The handle of an oven door is a round bar, 20 mm across, whose axis has to lie 54.6 mm in front of the door's thin steel skin. Two of the parts wanted here hold it there. An M5 screw comes through a 5.5 mm hole in the skin, passes the part and pulls the bar tight against it. Behind the skin a ceramic bush, 16 mm across, stands round the screw and takes the clamping force. The skin is warm and the screw warmer, since its head sits on the hot inside of the door, yet the bar should stay comfortable to hold. People lift the door by it, and up to 20 N rests on the bar when the door is open. Yearly need: 40,000.

Heat and clamping force both go through this part, so I want an insulator that hardly creeps when warm. Phenolic is one; thermoplastics soften and would let the screw go slack. It is pressed from a weighed tablet in a heated mould.

The shape is a cone, 26 mm across at the skin and 16 mm at the bar. The wide foot covers the whole bush, so the clamping force goes straight through the thin sheet into the ceramic and doesn't bend it. It also steadies the bar against a pull, and the taper lets the part leave its mould.

At the top a saddle of 20 mm diameter, 3 mm deep, fits the bar and keeps the post from turning. Its bottom is 44.6 mm from the skin, which is also the room for fingers. The bore narrows from 6.7 mm at the foot to 5.7 mm at the saddle: the core pin needs that draft, and the screw touches the wall little on its way.

The model, in OpenSCAD:

```openscad
// Handle post.

$fn = 96;

FRONT_Y = 300;
M5_CLEAR = 5.5;
LAND_Y = 188;
SEAL_PRESSED = 6;
DOOR_T = 0.8;
SKIN_T = 0.6;
STANDOFF_L = 40;
DOOR_IN_Y = LAND_Y + SEAL_PRESSED;
DOOR_OUT_Y = DOOR_IN_Y + DOOR_T + STANDOFF_L + SKIN_T;
HANDLE_D = 20;
HANDLE_L = 300;
POST_FOOT_D = 26;
POST_TOP_D = 16;
HANDLE_Y = FRONT_Y - HANDLE_D / 2;
reach = HANDLE_Y - DOOR_OUT_Y;
eps = 0.01;

// The handle post as a solid cone along z, with the bar's saddle at its top.
module post_form() {
    difference() {
        cylinder(h = reach - 7, r1 = POST_FOOT_D / 2, r2 = POST_TOP_D / 2);
        translate([0, 0, reach])
            rotate([0, 90, 0])
                cylinder(h = HANDLE_L, d = HANDLE_D, center = true);
    }
}

module bore() {
    rotate_extrude()
        polygon([
            [0, -eps],
            [M5_CLEAR / 2 + 0.6, -eps],
            [M5_CLEAR / 2 + 0.6, 0],
            [M5_CLEAR / 2, reach],
            [0, reach]
        ]);
}

difference() {
    post_form();
    bore();
}
```
